Ten covers a year are needed for the arm pads of a hospital treatment seat. Each goes round a round foam core, 56 mm in diameter and 470 mm long, that is already in place on a tube welded at both ends. One end of the core stands 1 mm from an upright, the other ends where the tube begins to bend. The seat's back is close by, so the finished pad may be 70 mm in diameter at most. The cover should be white to match the seat, pleasant to bare forearms, and replaceable when it is worn.

As the tube has no free end, the cover cannot be a finished sock pulled over it. I cut a flat piece of white artificial leather and close it round the foam in place, with the seam along the underside, away from the arm.

The leather is 1 mm thick: thin enough to follow a 56 mm core without folds, and the pad ends up at 58 mm. Round the middle of its thickness the piece measures π × 57 = 179 mm, plus whatever the seam takes. It is 470 mm long, the same as the foam, so it neither rubs on the upright nor gathers in the bend.

To replace it, the seam is cut, the old leather peeled off and a new piece closed round the foam. It wipes clean, but strong disinfectants harden it in time, so I count it as a wearing part.

CAD program (build123d, mm):

```python
"""Arm sleeve. White artificial leather, drawn as closed round the foam: z runs along the arm from the upright, and +x is the underside, where the seam lies (not drawn).

The chest and belly sizes belong to other pads of the seat and don't change this one."""

from build123d import *

CUT = Mode.SUBTRACT
PAD_D = 58
SLEEVE_T = 1
STRAP_W = 36
ARM_PAD = 470
CHEST_SLEEVE = 248
BELLY_PAD = 146


def block(x0, x1, y0, y1, z0, z1, mode=Mode.ADD):
    with Locations(((x0 + x1) / 2, (y0 + y1) / 2, (z0 + z1) / 2)):
        Box(abs(x1 - x0), abs(y1 - y0), abs(z1 - z0), mode=mode)


def disc(d, plane=Plane.XY, bore=0):
    return Face(Wire.make_circle(d / 2, plane), [Wire.make_circle(bore / 2, plane)] if bore else [])


BELLY_FOAM = (BELLY_PAD - STRAP_W) / 2 - 1
SLEEVES = {"Arm sleeve": ARM_PAD, "Chest sleeve": CHEST_SLEEVE, "Belly sleeve": BELLY_PAD}
STRAP_SLOT = 14
name = "Arm sleeve"

with BuildPart() as sleeve:
    extrude(disc(PAD_D, bore=PAD_D - 2 * SLEEVE_T), SLEEVES[name])
    if name == "Belly sleeve":
        block(-PAD_D, 0, -STRAP_SLOT / 2, STRAP_SLOT / 2, BELLY_FOAM, BELLY_PAD - BELLY_FOAM, CUT)

result = sleeve.part
```
